Hot gas rises from thirteen steel splitter plates in each arc chute of a 690 V circuit breaker, and a baffle over them must break up the stream before it reaches the chute's lid. It lies in a recess 49.3 x 70.7 mm, directly on the upper edges of the splitters, which run across the short side and must stay insulated from each other; the lid's rim, 3 mm wide all round, ends 2 mm above those edges. From the recess's middle, the lid has seven slots across the short side, each 5 mm wide, at 8.5 mm pitch along the long side; the breaker has four chutes, so 8,000 baffles are needed a year.

A metal baffle would touch all thirteen splitters and short them together, and the arc's voltage would be lost. So this one is GPO-3, a glass-polyester laminate that resists arcs and tracking. It is routed, which leaves no charred edge that could conduct.

The plate is 2 mm thick and fills the space under the lid's rim, so lid and baffle together hold the splitters down. At 48.6 x 70 mm it drops into the recess with about 0.35 mm to each side.

Sixteen slots, 19.6 x 4.6 mm, stand in two columns of eight. They open 16 x 85.6 = 1,370 mm², 40% of the plate. Their pitch is 8.2 mm, and with eight rows against the lid's seven, the lid's slots lie mainly over the baffle's bars. Straight up, no way through is wider than 1.6 mm, so most of the gas has to turn between baffle and lid. A 3.4 mm web down the middle ties the bars together; against the gas they still span the 43 mm inside the lid's rim.

The model, in CadQuery:

```python
"""Chute filter."""

import cadquery as cq

CHUTE_L = 76
SPLITTER_W = 48

result = (
    cq.Workplane("XY")
    .rect(SPLITTER_W + 0.6, CHUTE_L - 6)
    .extrude(2)
    .edges("|Z")
    .fillet(2)
)

slots = (
    cq.Workplane("XY")
    .rarray(23, 8.2, 2, 8)
    .slot2D(15 + 4.6, 4.6)
    .extrude(2)
)

result = result.cut(slots)
```
